Two of these, back to back, make the rim and hub shell of a 125 mm caster wheel. Positions count from the wheel's middle plane, where the two meet.

- Hub: a steel tube, 24 mm outside and 36 mm long, lies centred in both and must sit tight.
- Beyond each tube end sits a nylon collar. Its flange, 23.4 mm across, fills 18.2 to 20.2 mm, and an 18.5 mm nose points outward to 22.7 mm. The part must keep the flange in.
- The fork's legs stand at 23 mm.
- Tyre: a rubber ring with a free bore of 29 mm radius at 3 mm, rising to 30.9 mm at 14 mm. Its flanks lie at 15.8 mm at 33 mm radius and 16.8 mm at 38 mm. It is held without glue, by squeezing the bore about 0.7 mm and the flanks 0.3 mm.

The wheel carries up to 889 N, shared by the pair. Wet floors occur. 400,000 a year.

Deep, round and thin-walled, this is a drawing job: 1.5 mm DC01 sheet, with the boss drawn and redrawn, the dish formed, the holes pierced and the whole zinc plated.

The boss has a 23.9 mm bore, a 0.1 mm press fit on the tube. Its end turns in to a 19 mm hole at 21.7 mm, which shuts the collar's flange in, lets its nose out and stays clear of the leg.

The dish slopes by about 9 degrees, so it leaves the die and presses into the tyre's bore. The lip flares out to 76 mm diameter and grips the rubber's flank.

Four 4.2 mm holes on a 42 mm circle take 4 mm rivets; their heads find a flat web there. A 5.5 mm hole between two of them locates the disc on a jig pin. The rivet pattern is symmetric, so the same disc, turned over, serves the other side. The jig hole then has solid web behind it.

The model, in FreeCAD:

```python
"""Rim disc."""

import math

import FreeCAD as App
import Part
from FreeCAD import Vector

WHEEL_R = 62.5
BEYOND = 140  # reaches past any piece
FORK_T = 2.5
FORK_W = 51
DISC_T, RIM_R, RIM_Y = 1.5, 38, 18
WEB_R, DISH_R, DISH_Y, DISH_BEND = 28, 30.5, 16.5, 3
TUBE_D, TUBE_GRIP = 24, 0.1  # the hub tube, and its press fit in the bosses
BOSS_R = (TUBE_D - TUBE_GRIP) / 2 + DISC_T
BOSS_BEND, BOSS_HOLE = 3, 19  # its turned-in end holds a hub collar
STEP_R, STEP_H, STEP_BEND = 15.5, 1.2, 0.8
SLEEVE_L = FORK_W - 2 * FORK_T  # the legs spring open a little, and the axle bolt draws them onto the sleeve
HUB_FLOAT, COLLAR_PROUD = 0.6, 1  # the hub's end play, and how far each collar stands out of its boss
HUB_Y = (SLEEVE_L - HUB_FLOAT) / 2 - COLLAR_PROUD
RIVETS = 4
RIVET_CIRCLE_R = 21
RIVET_HOLE = 4.2
JIG_HOLE, JIG_ANGLE = 5.5, -45


def outline(*corners):
    """A closed wire through corners (x, y), rounded where a radius follows."""
    points = [Vector(c[0], c[1], 0) for c in corners]
    bends = []
    for i, corner in enumerate(corners):
        point = points[i]
        if len(corner) == 2:
            bends.append([point])
            continue
        radius = corner[2]
        back = (points[i - 1] - point).normalize()
        ahead = (points[(i + 1) % len(points)] - point).normalize()
        inward = (back + ahead).normalize()
        half = back.getAngle(ahead) / 2
        reach = radius / math.tan(half)
        middle = point + inward * (radius / math.sin(half) - radius)
        bends.append([point + back * reach, middle, point + ahead * reach])

    edges = []
    for bend, following in zip(bends, bends[1:] + bends[:1]):
        if len(bend) == 3:
            edges.append(Part.Arc(*bend).toShape())
        edges.append(Part.makeLine(bend[-1], following[0]))
    return Part.Wire(edges)


lip_y = DISH_Y + (RIM_Y - DISH_Y) * (WHEEL_R - DISH_R) / (RIM_R - DISH_R)

# All that lies behind the disc's outer face: boss, step, web, dish, lip
form = Part.Face(outline(
    (-5, -BEYOND), (WHEEL_R, -BEYOND), (WHEEL_R, lip_y), (DISH_R, DISH_Y, DISH_BEND),
    (WEB_R, DISC_T, DISH_BEND), (STEP_R + STEP_H, DISC_T, STEP_BEND),
    (STEP_R, DISC_T + STEP_H, STEP_BEND + DISC_T), (BOSS_R, DISC_T + STEP_H, STEP_BEND),
    (BOSS_R, HUB_Y, BOSS_BEND), (-5, HUB_Y)))

# The sheet's section, from the boss hole out to the rim
span = Part.makePlane(RIM_R - BOSS_HOLE / 2, BEYOND, Vector(BOSS_HOLE / 2, -BEYOND / 2, 0))
section = form.cut(form.makeOffset2D(-DISC_T)).common(span).Faces[0]
section = section.rotated(Vector(0, 0, 0), Vector(1, 0, 0), 90)

rivet_hole = Part.makeCylinder(RIVET_HOLE / 2, 2 * BEYOND, Vector(RIVET_CIRCLE_R, 0, -BEYOND))
rivet_holes = [
    rivet_hole.rotated(Vector(0, 0, 0), Vector(0, 0, 1), i * 360 / RIVETS)
    for i in range(RIVETS)
]
jig_hole = Part.makeCylinder(JIG_HOLE / 2, 2 * BEYOND, Vector(RIVET_CIRCLE_R, 0, -BEYOND))
jig_hole = jig_hole.rotated(Vector(0, 0, 0), Vector(0, 0, 1), JIG_ANGLE)

disc = section.revolve(Vector(0, 0, 0), Vector(0, 0, 1), 360)
disc = disc.cut(rivet_holes + [jig_hole])

result = disc
Part.show(result)
```
